Behind a miniature air cylinder sits the part that is bolted to the customer's machine and lets the cylinder swing. The pin's axis is the datum.
- Pin: 3.14 mm in diameter, through both this part and the cylinder's bracket.
- Bracket: 12 mm over its two flanges. Seen along the pin, each flange reaches 12.7 mm to one side and 3.2 mm behind the pin, with its corner rounded to 2.5 mm. The two flanges point to opposite sides.
- Swing: at least 45 degrees to each side of straight.
- Machine: a flat base no more than 15 mm from the pin, with two No. 10 screws 10.5 mm apart on a line square to the pin. Their heads are 7.9 mm wide.
- Load: 250 N along the cylinder, pushing and pulling, at every stroke and any angle of the swing.
- Indoor use; 1,500 a year.

A U of sheet gives two cheeks for the pin and a web for the screws in one piece. I laser-cut it from DC01, 1.52 mm thick, fold both cheeks, ream their holes in line and blacken it.

The cheeks are 12.5 mm apart, 0.25 mm clear of the bracket on each side. The pin is 13.3 mm above the sole, which puts the web's inner face at 11.8 mm. The bracket's corner then meets the web only at 57 degrees.

The web is 16 mm long. Two slots, 5.1 mm wide and open at the ends, take the screws. The worst load is the pull at 45 degrees, which also tips the foot: one screw takes 177 × (13.3 + 8) / 13.25 = 285 N. Its half of the web then sees 142 × 3.0 / 3.1, about 140 MPa, near the yield of soft sheet, so endurance is to be tested.

Each cheek tapers to a round nose of 3.2 mm radius about the pin.

The model, in CadQuery:

```python
"""Pivot foot. Its sole is z = 0; the pin runs along y."""

import math
import cadquery as cq

INCH = 25.4
BEND_R = 1
BRACKET_SPAN = 12  # over the flanges
NOSE_R = INCH / 8  # metal round the pin, on bracket and foot
PIVOT_HOLE = 3.2
FOOT_T, FOOT_L, FOOT_H = 1.52, 16, 13.3  # height from its sole to the pin
FOOT_GAP = BRACKET_SPAN + 0.5
FOOT_SPAN = FOOT_GAP + 2 * FOOT_T
SLOT_W, SLOT_PITCH = 5.1, 10.5  # open slots for two No. 10 screws


def channel(span, thickness, height, length):
    """A U of sheet along x, its back on z = 0."""
    outside = (
        cq.Workplane("XY")
        .box(length, span, height, centered=(True, True, False))
        .edges("|X and <Z")
        .fillet(BEND_R + thickness)
    )
    inside = (
        cq.Workplane("XY", origin=(0, 0, thickness))
        .box(length, span - 2 * thickness, height, centered=(True, True, False))
        .edges("|X and <Z")
        .fillet(BEND_R)
    )
    return outside.cut(inside)


def cheek_tangent():
    """Where a cheek's sloping edge, which starts at the end of the bend, runs into the nose: (x, z)."""
    dx, dz = FOOT_L / 2, FOOT_T + BEND_R - FOOT_H
    angle = math.atan2(dz, dx) + math.acos(NOSE_R / math.hypot(dx, dz))
    return NOSE_R * math.cos(angle), FOOT_H + NOSE_R * math.sin(angle)


(x, z), root = cheek_tangent(), FOOT_T + BEND_R
cheeks = (
    cq.Workplane("XZ")
    .moveTo(-x, z)
    .lineTo(-FOOT_L / 2, root)
    .lineTo(-FOOT_L / 2, 0)
    .lineTo(FOOT_L / 2, 0)
    .lineTo(FOOT_L / 2, root)
    .lineTo(x, z)
    .threePointArc((0, FOOT_H + NOSE_R), (-x, z))
    .close()
    .moveTo(0, FOOT_H)
    .circle(PIVOT_HOLE / 2)
    .extrude(FOOT_SPAN, both=True)
)
slots = (
    cq.Workplane("XY")
    .pushPoints([(-SLOT_PITCH, 0), (SLOT_PITCH, 0)])
    .slot2D(SLOT_PITCH + SLOT_W, SLOT_W)
    .extrude(FOOT_T)
)
foot = channel(FOOT_SPAN, FOOT_T, FOOT_H + 2 * NOSE_R, FOOT_L).intersect(cheeks).cut(slots)

result = foot
```
